- Closes the rear of a gauge handle and holds the central spindle, whose place along the axis must be adjustable by 1.5 mm each way and then stay fixed.
- Datum: rear face of the handle, x = 0, rearward positive.
- Handle: aluminium, 19 mm across, M17 × 1 thread 11 mm deep, anodised.
- At x = −9 a sliding sleeve needs a stop (it strikes between 12 and 15.3 mm diameter), and a spring of 9.0 to 10.4 mm diameter needs a seat.
- Spindle: 7.95 mm journals up to x = 3.5 and from x = 10.5 to 13, a 7 mm land between them, and an M8 × 0.75 thread from x = 14.3 to 22.8 with crests ground to 7.95 mm.
- Turning torque: 0.16 N m either way.
- Nothing beyond x = 25, where a gauge thread must stay free.
- Light; oily hands; 1,500 a year.

The cap is turned from 6061-T6 bar, knurled and black anodised. Its 9 mm spigot ends where the sleeve must stop and the spring sits. The M17 thread is cut to 16.92 mm to leave room for the anodising, and a relief and a plain 1.5 mm band let the shoulder seat all round.

An 8 mm guide, 24 mm long, takes both journals over the whole adjustment. The last 5.5 mm is threaded M8 × 0.75, so turning the spindle sets its place.

Two M4 set screws at x = 7, at right angles, fix it. They bear on the land between the journals, so they press the spindle parallel against the guide. With 375 N each and friction of 0.15, screws and guide wall hold 0.15 × (750 × 3.5 + 530 × 4) = 0.7 N m. The 18 mm outside gives those screws 5 mm of wall. The end tapers and stops at 20.5 mm, clear of the gauge thread.

CAD program (FreeCAD, mm):

```python
"""Cap."""

import FreeCAD as App
import Part
from FreeCAD import Vector
from math import cos, pi, radians, sin

housing_l = 111
shoulder_x = 52
cap_thread_d = 17
rib_pitch, rib_depth = 0.6, 0.25  # straight knurl DIN 82 RAA 0.6
edge = 0.3
thread_under = 0.08  # room for the anodising in the M17 thread
stroke = 46
collar_l = 4
cap_d, cap_ribbed_l, cap_l, cap_cone_d, cap_end_d = 18, 13, 20.5, 15, 12.8
cap_band_l = 1.5  # left plain, so that the shoulder seats all round
spigot_l = housing_l - shoulder_x - collar_l - stroke  # its face stops the sleeve
relief_d = 15.6
relief_l = 2
guide_d = 8
set_x = 7
set_d = 4
set_angles = (0, -90)  # the second screw is underneath
cap_crest_d = cap_thread_d - thread_under


def half_section(*points):
    """The outline of a turned piece, from pairs of place on the axis and diameter."""
    outline = [Vector(along, d / 2, 0) for along, d in points]
    return Part.Face(Part.makePolygon(outline + outline[:1]))


def radial(x, angle):
    """A place on the axis whose z points outward, at an angle from -Y toward +Z."""
    a = radians(angle)
    return App.Placement(Vector(x, 0, 0), App.Rotation(Vector(0, 0, 1), Vector(0, -cos(a), sin(a))))


def rib_gaps(d, start, length):
    """The furrows of a straight knurl."""
    r = d / 2
    outline = Part.makePolygon([
        Vector(start, r + rib_depth, 0),
        Vector(start, r, rib_depth),
        Vector(start, r - rib_depth, 0),
        Vector(start, r, -rib_depth),
        Vector(start, r + rib_depth, 0),
    ])
    gap = Part.Face(outline).extrude(Vector(length, 0, 0))
    count = round(pi * d / rib_pitch)
    return [gap.rotated(Vector(0, 0, 0), Vector(1, 0, 0), i * 360 / count) for i in range(count)]


cap = half_section(
    (-spigot_l, guide_d), (-spigot_l, relief_d), (-spigot_l + 0.7, cap_crest_d), (-relief_l, cap_crest_d),
    (-relief_l, relief_d), (0, relief_d), (0, cap_d), (cap_ribbed_l - 0.5, cap_d), (cap_ribbed_l + 1, cap_cone_d),
    (cap_l - edge, cap_end_d), (cap_l, cap_end_d - 2 * edge), (cap_l, guide_d),
).revolve(Vector(0, 0, 0), Vector(1, 0, 0), 360)
cap = cap.cut(rib_gaps(cap_d, cap_band_l, cap_ribbed_l))
for angle in set_angles:
    hole = Part.makeCylinder(set_d / 2, cap_d)
    hole.Placement = radial(set_x, angle)
    cap = cap.cut(hole)

result = cap
Part.show(result)
```
